Shaft for a 5000 rpm servo motor that drives a toothed belt. Measure everything from the motor's mounting face, rearward positive.

- Output end: IEC 19 × 40 mm, with a 6 × 6 × 25 key and a tapped M6 centre hole.
- Optional lip seal on 20 mm, from 0 to 7 mm.
- Front bearing: 25 mm bore, from 11 to 26 mm, inner ring 33.6 mm outside; fixed both ways by a shoulder and a 1.2 mm DIN 471 circlip in front.
- Wheel, magnet hubs and end ring: nominal 28 mm bores, slid on hot from the rear, from 33.5 to 139.1 mm. A 4 × 4 × 70 key, centred at 96 mm, clocks the hubs.
- Rear bearing: 17 mm bore, from 145.1 to 157.1 mm.
- Encoder: 7 mm stub, 6 mm long, drawn into the rear end by an M4 screw that reaches 16 mm deep.

Loads: 19.8 N m peak, 700 N belt pull at −37.7 mm, 275 N axial either way. 4,000 a year.

The steps follow the bores, and C45 is strong enough without hardening. For the optional seal it is too soft: the lip rubs at 5.2 m/s and would wear a groove. So the 20 mm land, and only that, is induction-hardened to at least 55 HRC before it is ground. Bending stress peaks at the 20 mm neck at 7.5 mm: 700 × 45.2 = 31.6 N m, or 40 MPa. Peak torque adds 13 MPa of shear.

It is turned from both ends and milled, then hardened on the land, then ground. Grinding between centres needs 60° cones, so both ends have them, 8 mm across the mouth; in 90° ones the centres would bear on the inner edge alone. The bearing seats are 0.01 mm over size, and the long seat is 28.04 mm to grip what is slid on hot. A 32 mm collar between 26 and 33.5 mm is the shoulder for bearing and wheel alike. Undercuts 0.25 mm deep let the grinding wheel run out at three shoulders.

The circlip groove is 23.9 mm, right in front of the bearing. From 19 to 20 mm the step is a shallow cone, so a seal lip slides on unhurt.

Both keyways lie in one line and are 0.03 mm narrow, so the keys press in. The rear end is reamed 7 mm deep to centre the encoder, with the M4 thread below.

The model, in OpenSCAD:

```openscad
// Shaft.

$fn = 96;

eps = 0.01;

CAP_AT = 160.5;
LEAD_IN = 0.5;
RELIEF_DEEP = 0.25;  // undercuts at the shoulders of press seats
RELIEF_W = 1.5;
FRONT_BEARING = [25, 52, 15, 33.6];  // 6205: bore, outside, width, inner ring
FRONT_BEARING_AT = 11;
KEEPER_AT = FRONT_BEARING_AT + FRONT_BEARING[2];
REAR_BEARING = [17, 40, 12, 24.4];  // 6203
WAVE_HIGH = 1.9;
REAR_SEAT_FLOOR = -1.5;
REAR_BEARING_AT = CAP_AT + REAR_SEAT_FLOOR - WAVE_HIGH - REAR_BEARING[2];
LAYERS = 152;
LAYER_T = 0.5;
STACK_L = LAYERS * LAYER_T;
STACK_AT = 58;
ROWS = 3;
ROW_L = 25.4;
ROTOR_AT = STACK_AT + (STACK_L - ROWS * ROW_L) / 2;
HUB_KEY_W = 4;
HUB_KEY_L = 70;
HUB_KEYWAY_DEEP = 2.5;
HUB_KEY_AT = ROTOR_AT + ROWS * ROW_L / 2;
SEAT_D = 28;  // wheel, hubs and ring are slid on hot
SEAT_PRESS = 0.04;
WHEEL_AT = 33.5;
RING_T = 5;
RING_AT = ROTOR_AT + ROWS * ROW_L;
END_D = 19;  // IEC 60072 shaft end, k6
END_L = 40;
END_TAP = 6;  // tapped centre hole
END_THREAD = 16;
END_DRILL = 20;
END_CENTRE_D = 8;
KEY_W = 6;
KEY_L = 25;
KEYWAY_DEEP = 3.5;
KEY_PRESS = 0.03;  // P9: the keys are pressed in
KEYWAY_W = KEY_W - KEY_PRESS;
HUB_KEYWAY_W = HUB_KEY_W - KEY_PRESS;
LAND_SEAL_D = 20;  // under the optional shaft seal; induction-hardened to at least 55 HRC, then ground
JOURNAL_AT = 7.5;
JOURNAL_PRESS = 0.01;
CLIP_GROOVE_D = 23.9;
CLIP_GROOVE_W = 1.3;
COLLAR_D = 32;
NECK_D = 22;
NECK_AT = RING_AT + RING_T + 1;
SHAFT_END_AT = REAR_BEARING_AT + REAR_BEARING[2] + 2;
STUB_D = 7;
STUB_HOLE = 7;
STUB_THREAD = 18;
STUB_DRILL = 20.5;

// (diameter, where it ends) from the drive end.
shaft_steps = [
    [END_D, 0],
    [LAND_SEAL_D, JOURNAL_AT],
    [FRONT_BEARING[0] + JOURNAL_PRESS, KEEPER_AT],
    [COLLAR_D, WHEEL_AT],
    [SEAT_D + SEAT_PRESS, NECK_AT],
    [NECK_D, REAR_BEARING_AT],
    [REAR_BEARING[0] + JOURNAL_PRESS, SHAFT_END_AT]
];

// (floor diameter, from, to): the circlip's, and the grinding wheel's run-outs at three shoulders.
shaft_grooves = [
    [CLIP_GROOVE_D, FRONT_BEARING_AT - CLIP_GROOVE_W, FRONT_BEARING_AT],
    for (s = [[FRONT_BEARING[0], KEEPER_AT - RELIEF_W], [SEAT_D, WHEEL_AT], [REAR_BEARING[0], REAR_BEARING_AT]])
        [s[0] - 2 * RELIEF_DEEP, s[1], s[1] + RELIEF_W]
];

function drill_point(d) = d / 2 / tan(59);

// How deep a 60 degree cone for a grinding centre goes while it narrows by d.
function centre_depth(d) = d / 2 / tan(30);

// The outline from one step to the next, with a lead-in chamfer.
function shoulder(d, z, next_d) =
    next_d < d ? [[d, z - LEAD_IN], [d - 2 * LEAD_IN, z], [next_d, z]]
    : next_d - d > 2 * LEAD_IN ? [[d, z], [next_d - 2 * LEAD_IN, z], [next_d, z + LEAD_IN]]
    : [[d, z], [next_d, z + 3 * LEAD_IN]];  // a shallow cone, for the lip of the optional seal

// (diameter, z), with a lead-in chamfer on every step.
function shaft_profile() =
    let (steps = shaft_steps, last = steps[len(steps) - 1])
    [
        [END_D - 2 * LEAD_IN, -END_L],
        [END_D, LEAD_IN - END_L],
        for (i = [0 : len(steps) - 2])
            each shoulder(steps[i][0], steps[i][1], steps[i + 1][0]),
        [last[0], last[1] - LEAD_IN],
        [last[0] - 2 * LEAD_IN, last[1]]
    ];

// A profile of (diameter, z) points, to revolve about z.
module half_section(points) {
    polygon([for (p = points) [p[0] / 2, p[1]]]);
}

// A blind tapped hole from z = 0 downward: thread at its major diameter, then the tap drill and its point.
module tapped_hole(d, pitch, thread, drill) {
    core = d - pitch;
    rotate_extrude()
        half_section([[0, eps], [d, eps], [d, -thread], [core, -thread],
                      [core, -drill], [0, -drill - drill_point(core)]]);
}

// A round-ended slot along z, centred at z = at, from y = floor_y outward.
module keyway(l, w, at, floor_y, h) {
    hull()
        for (side = [-1, 1])
            translate([0, floor_y, at + side * (l - w) / 2])
                rotate([-90, 0, 0])
                    cylinder(d = w, h = h);
}

module turned_shaft() {
    rotate_extrude()
        difference() {
            half_section(concat([[0, -END_L]], shaft_profile(), [[0, SHAFT_END_AT]]));
            for (g = shaft_grooves)
                translate([g[0] / 2, g[1]])
                    square([(COLLAR_D - g[0]) / 2, g[2] - g[1]]);
        }
}

module end_centre() {
    rotate_extrude()
        half_section([[0, -END_L - eps], [END_CENTRE_D, -END_L - eps], [END_CENTRE_D, -END_L],
                      [0, centre_depth(END_CENTRE_D) - END_L]]);
}

module stub_bore() {
    pilot = STUB_D - 0.2;
    deep = SHAFT_END_AT - STUB_HOLE;
    mouth = STUB_D + 2 * LEAD_IN;
    rotate_extrude()
        half_section([[0, SHAFT_END_AT + eps], [mouth, SHAFT_END_AT + eps], [mouth, SHAFT_END_AT],
                      [STUB_D, SHAFT_END_AT - centre_depth(2 * LEAD_IN)], [STUB_D, deep],
                      [pilot, deep], [pilot, deep - 1], [0, deep - 1 - drill_point(pilot)]]);
}

difference() {
    turned_shaft();

    // keyway, open at the tip
    keyway(2 * KEY_L, KEYWAY_W, -END_L, END_D / 2 - KEYWAY_DEEP, KEY_W);

    // the hubs' keyway, in line with it
    keyway(HUB_KEY_L, HUB_KEYWAY_W, HUB_KEY_AT, SEAT_D / 2 - HUB_KEYWAY_DEEP, HUB_KEY_W);

    translate([0, 0, -END_L])
        rotate([180, 0, 0])
            tapped_hole(END_TAP, 1, END_THREAD, END_DRILL);
    end_centre();

    stub_bore();  // reamed for the encoder, with the rear centre's cone at its mouth
    translate([0, 0, SHAFT_END_AT])
        tapped_hole(4, 0.7, STUB_THREAD, STUB_DRILL);
}
```
